At the tail of a small quadcopter, one plate closes a 41 x 20 mm window and presents the status lights and the set-up socket. With heights taken up the end wall from the rim's underside and widths from the middle, the window is centred at 16.6 mm, M2 threads lie at ±23 mm and heights of 8 and 20.2 mm, and two 2 mm holes for location at ±8 mm and 28.8 mm; a light board with screws at ±17 mm carries four 5 x 5 mm LEDs, 1.6 mm high, at ±3.7 and ±10.1 mm and a height of 21.3 mm, and a second board, held by M2.5 screws at ±10 mm, carries an upright USB Type-C socket 7.5 mm high at 10.8 mm. Plugging in a cable pushes on that board, and 500 panels are needed a year.

Two boards of different build height share one face, and the plate's thickness settles the first. At 1.7 mm, the light board lies flat against the back while its 1.6 mm LEDs stay just below the front, in one slot of 28.4 x 6 mm.

The USB socket is much taller, so its board stands on two moulded bosses 6.1 mm long. They bring the mouth to 0.3 mm below the face; the screws through them take the push of the cable. The slot round it is 13 x 4.8 mm.

The plate is 51 mm wide, which leaves room for countersunk M2 screws beside the window, and its top is arched. Two 1.8 mm pins place it before the screws go in. PA6-GF30 is moulded in two plates without slides, since bosses and pins all point backward.

CAD program (build123d, mm):

```python
"""Rear panel. X runs across from the middle, Y up the end wall from the rim's underside, and Z outward from the wall; the heights named _Z are laid off along Y."""

from build123d import *

DOWN = (Align.CENTER, Align.CENTER, Align.MAX)
SIDES = (-1, 1)
M2_CLEAR = 2.2
M2_SINK = 3.8
LEAD_IN = 0.3
PANEL_W, PANEL_T, PANEL_LOW, PANEL_SIDE, PANEL_TOP, PANEL_CROWN, PANEL_ARCH = 51, 1.7, 5.4, 21.8, 31.1, 11.5, 17
PANEL_SCREW_X, PANEL_SCREW_Z, PANEL_PITCH = 23, 14.1, 12.2
PIN_X = 8
PIN_Z = 28.8
PIN_D = 1.8
PIN_L = 1.8
LED_Z = 21.3
LED_SCREW_X = 17
LED_SLOT = (28.4, 6)
USB_Z, USB_SCREW_X, USB_SCREW, USB_SINK, USB_SLOT = 10.8, 10, 2.5, 5, (13, 4.8)
USB_H = 7.5
USB_SUNK = 0.3
USB_BOSS = 5.2
USB_STAND = USB_H + USB_SUNK - PANEL_T
PANEL_SCREWS = [(i * PANEL_SCREW_X, PANEL_SCREW_Z + j * PANEL_PITCH / 2) for i in SIDES for j in SIDES]
PANEL_PINS = [(side * PIN_X, PIN_Z) for side in SIDES]


def panel_blank():
    """The arched plate, with its four countersinks and the two pins that place it."""
    with BuildPart() as plate:
        with BuildSketch() as outline:
            half = [(PANEL_W / 2, PANEL_LOW), (PANEL_W / 2, PANEL_SIDE), (PANEL_CROWN, PANEL_TOP)]
            Polygon(*half, *[(-x, z) for x, z in half[::-1]], align=None)
            fillet(outline.vertices().group_by(Axis.Y)[-1], PANEL_ARCH)
            fillet([v for v in outline.vertices() if abs(v.X) > PANEL_SCREW_X], 1.2)
        extrude(amount=PANEL_T)
        fillet(plate.edges().group_by(Axis.Z)[-1], 0.5)
        with Locations(*[(x, z, PANEL_T) for x, z in PANEL_SCREWS]):
            CounterSinkHole(M2_CLEAR / 2, M2_SINK / 2, PANEL_T, 90)
        with Locations(*PANEL_PINS):
            Cylinder(PIN_D / 2, PIN_L, align=DOWN)
        chamfer(plate.edges().group_by(Axis.Z)[0], LEAD_IN)
    return plate.part


plate = panel_blank()
with BuildPart() as panel:
    add(plate)
    with Locations(*[(side * USB_SCREW_X, USB_Z) for side in SIDES]):
        Cone(USB_BOSS / 2 - 0.1, USB_BOSS / 2, USB_STAND, align=DOWN)
    with Locations(*[(side * USB_SCREW_X, USB_Z, PANEL_T) for side in SIDES]):
        CounterSinkHole(USB_SCREW / 2 + 0.15, USB_SINK / 2, PANEL_T + USB_STAND, 90)
    with BuildSketch():
        with Locations((0, LED_Z)):
            RectangleRounded(*LED_SLOT, 1)
            with GridLocations(2 * LED_SCREW_X, 0, 2, 1):
                Circle(M2_CLEAR / 2)
        with Locations((0, USB_Z)):
            RectangleRounded(*USB_SLOT, 1.2)
    extrude(amount=PANEL_T, mode=Mode.SUBTRACT)

result = panel.part
```
